A carbon propeller is clamped on the face of an electric lift motor. Something must spread the screws' pressure over its hub.
- Hub: Ø42 mm, 12 mm thick, flat on top.
- Screws: four M4 cap screws, heads Ø7 mm, equally spaced on a 23 mm circle. They are 20 mm long, and the motor's threads are 7 mm deep.
- Thrust: 165 N, pulling the propeller off the motor.
- Torque: 5.9 N·m, carried by friction under the clamped hub.
- Speed: up to 4,670 rpm, so it must be balanced.
- Rain, dust and frequent removal.
- 240 a year.

Friction can only carry the torque if the screws are tight, and tight screws crush carbon. With some 3 kN in each, the bare heads would press on about 90 mm² in all, or 130 MPa. Under a 36 mm disc, 3 mm thick, each head's load fans out at about 45° to a 13 mm circle. The same 12 kN then presses on some 470 mm², about 26 MPa.

The disc stays inside the 42 mm hub and leaves 3 mm outside the screw heads. It is 3 mm thick, so a 20 mm screw passes plate and hub and still has 5 mm in the motor, clear of the bottom of the thread.

It is a round, symmetric blank with 4.5 mm screw holes and a 10 mm hole in the middle, so it is balanced as cut. Laser-cut 6061-T6 doesn't rust, but bare aluminium corrodes against carbon in the rain, and a burr would dig into the hub. So the plate must be deburred and anodised after cutting.

The part in build123d (millimetres):

```python
"""Propeller plate."""

import math
from build123d import *

CLEAR = {2.5: 2.9, 3: 3.4, 4: 4.5, 5: 5.5, 6: 6.6}  # ISO 273 clearance holes
PROP_BOLTS = 23
PROP_PLATE_D = 36
PROP_PLATE_T = 3
PUSHER_PILOT = 10


def circle_of(d, count=4, start=45):
    return [(d / 2 * math.cos(a), d / 2 * math.sin(a)) for a in (math.radians(start + 360 * k / count) for k in range(count))]


def plate(sketch, thickness):
    """A flat piece, with its middle plane at z = 0."""
    with BuildPart() as flat:
        extrude(sketch, amount=thickness / 2, both=True)
    return flat.part


d = PROP_PLATE_D
bolts = PROP_BOLTS
thread = 4
thickness = PROP_PLATE_T

with BuildSketch() as shape:
    Circle(d / 2)
    Circle(PUSHER_PILOT / 2, mode=Mode.SUBTRACT)
    with Locations(*circle_of(bolts)):
        Circle(CLEAR[thread] / 2, mode=Mode.SUBTRACT)

result = plate(shape.sketch, thickness)
```
